This wall carries the right half of a small robot's body and payload down to its base plate. We need 300 a year. Datum: the body's centre at the plate's top; x is negative to the right, y rearward.
- It stands between a sliding carrier (face x −88) and a wheel cover (x −94), and is welded to the 3 mm plate through slots for 20 mm tabs at y ±150.
- The body rests at height 204 and is held by M4 screws at x −107, y −32, 90 and 158. Their threads must float to absorb welding error. Load 420 N.
- Screw tips reach 7 below that seat at x −90, y 67 and 180.
- The suspension's top block takes two M6 screws at y −24 and 12, height 94: 164 N up, 80 N sideways.
- Four shelf rests have 12 × 3 tabs, tops at height 43 (y 118, 186) and 115 (y 30, 146).
- Above height 80, keep behind y −74.

Six millimetres between carrier and wheel cover leaves room for a plate and nothing thicker. I use 3 mm S235 with its inner face at x −89, laser cut. The top folds away from the carrier, over the wheel side, into rails 27 mm wide that give the body a flat seat at height 204.

The rails are two pieces, 104 and 95 long. The 18 mm gap between them clears the screw tips at y 67, and the rear rail ends before those at y 180.

Two windows, 84 × 44 and 100 × 44, save almost 0.2 kg and leave three uprights. Their narrowest section, at the rear upper corner, is about 20 × 3, so even the whole 420 N on it is under 8 MPa of direct stress. Bending counts for far more, as the body's screws stand 16.5 outside the wall's middle: 420 × 16.5 = 6930 N mm. Shared by the three uprights, together about 75 × 3 at their narrowest, that is 62 MPa; on the rear corner alone it would be 231 MPa, which leaves no margin to the 235 at which S235 yields. The wall stays solid where the suspension block pushes.

The rests' tabs enter slots with 0.4 mm of play and are welded there. The 7.4 mm holes for floating M4 nuts are drilled after the frame is welded, so that they sit true to each other.

CAD program (FreeCAD, mm):

```python
"""Right frame. The plate's top, from which the brief counts heights, is at z = 107 here."""

import math
import FreeCAD as App
import Part
from FreeCAD import Vector

SIDES = (1, -1)  # left, right
SHEET = 2
PLATE = 3
WIDE = {3: 4, 4: 5.5, 5: 6.6, 6: 7.6}  # where bends or welds lie between hole and thread
FLOATING_NUT = (7.4, 11.2, 3.3)  # self-clinching M4 nut whose thread floats 0.4 each way: hole, body and height


def both(*points):
    """The points, each with its mirror image across the robot's middle."""
    return [(side * x, *rest) for x, *rest in points for side in SIDES]


HEIGHT = 317
DECK_Z = HEIGHT - PLATE
LEDGE_Z = DECK_Z - PLATE
SHELL_SCREWS = both((107, -32), (107, 90), (107, 158))  # the M4 screws that hold the body
BASE_Z = 104
FLOOR_Z = BASE_Z + PLATE
FRAME_X = 89
FRAME_OUTLINE = [(-205, FLOOR_Z), (215, FLOOR_Z), (215, 280), (196, 303), (-46, 303), (-70, 280), (-70, 182), (-110, 182), (-205, 132)]
FRAME_RAILS, RAIL_X = [(-46, 58), (76, 171)], 116  # they leave room for the tips of the payload's screws
FRAME_WINDOWS = [(8, 270, 84, 44), (135, 270, 100, 44)]
FRAME_TABS, TAB_L, TAB_PLAY = (-150, 150), 20, 0.4
REST_TAB = 12
AXLE_Y = -6
BLOCK_Z = 193
BLOCK_H = 16
BLOCK_SCREW_Y = 18
SHELF_Z = 152
SHELF_RESTS = (118, 186)
TRAY_Z = 224
TRAY_RESTS = (30, 146)
RESTS = [(y, z - SHEET) for z, rests in ((SHELF_Z, SHELF_RESTS), (TRAY_Z, TRAY_RESTS)) for y in rests]
AFT = Vector(0, 1, 0)


def plate_box(y, z, length, height):
    """A block as thick as the frame's plate, centred on y and z."""
    return Part.makeBox(PLATE, length, height, Vector(FRAME_X, y - length / 2, z - height / 2))


def folded_rail(start, end, root):
    """A rail folded from the plate, with an inside radius of one thickness. It stands on the height root."""
    bend_x, bend_z = FRAME_X + 2 * PLATE, LEDGE_Z - 2 * PLATE

    def line(x1, z1, x2, z2):
        return Part.LineSegment(Vector(x1, start, z1), Vector(x2, start, z2)).toShape()

    def bend(r):
        d = r * math.sqrt(0.5)
        return Part.Arc(
            Vector(bend_x - r, start, bend_z),
            Vector(bend_x - d, start, bend_z + d),
            Vector(bend_x, start, bend_z + r),
        ).toShape()

    section = Part.Wire([
        line(FRAME_X, root, FRAME_X, bend_z),
        bend(2 * PLATE),
        line(bend_x, LEDGE_Z, RAIL_X, LEDGE_Z),
        line(RAIL_X, LEDGE_Z, RAIL_X, LEDGE_Z - PLATE),
        line(RAIL_X, LEDGE_Z - PLATE, bend_x, LEDGE_Z - PLATE),
        bend(PLATE),
        line(FRAME_X + PLATE, bend_z, FRAME_X + PLATE, root),
        line(FRAME_X + PLATE, root, FRAME_X, root),
    ])
    return Part.Face(section).extrude(AFT * (end - start))


def make_left_frame():
    """A beam along the base that rises into three uprights, with folded rails on top."""
    rail_root = FRAME_OUTLINE[3][1]
    outline = [Vector(FRAME_X, y, z) for y, z in FRAME_OUTLINE]
    plate = Part.Face(Part.makePolygon(outline + outline[:1])).extrude(Vector(PLATE, 0, 0))
    added = [plate_box(y, FLOOR_Z, TAB_L, 2 * PLATE - 0.6) for y in FRAME_TABS]
    added += [folded_rail(start, end, rail_root) for start, end in FRAME_RAILS]

    cuts = []
    for y, z, length, height in FRAME_WINDOWS:
        window = plate_box(y, z, length, height)
        cuts.append(window.makeFillet(10, [e for e in window.Edges if abs(e.Length - PLATE) < 1e-6]))
    for side in SIDES:
        centre = Vector(FRAME_X, AXLE_Y + side * BLOCK_SCREW_Y, BLOCK_Z + BLOCK_H / 2)
        cuts.append(Part.makeCylinder(WIDE[6] / 2, PLATE, centre, Vector(1, 0, 0)))
    for y, z in RESTS:
        cuts.append(plate_box(y, z - PLATE / 2, REST_TAB + TAB_PLAY, PLATE + TAB_PLAY))
    for x, y in SHELL_SCREWS[::2]:
        cuts.append(Part.makeCylinder(FLOATING_NUT[0] / 2, 2 * PLATE, Vector(x, y, LEDGE_Z - 2 * PLATE)))

    return plate.multiFuse(added).cut(cuts).removeSplitter()


result = make_left_frame().mirror(Vector(0, 0, 0), Vector(1, 0, 0))
Part.show(result)
```
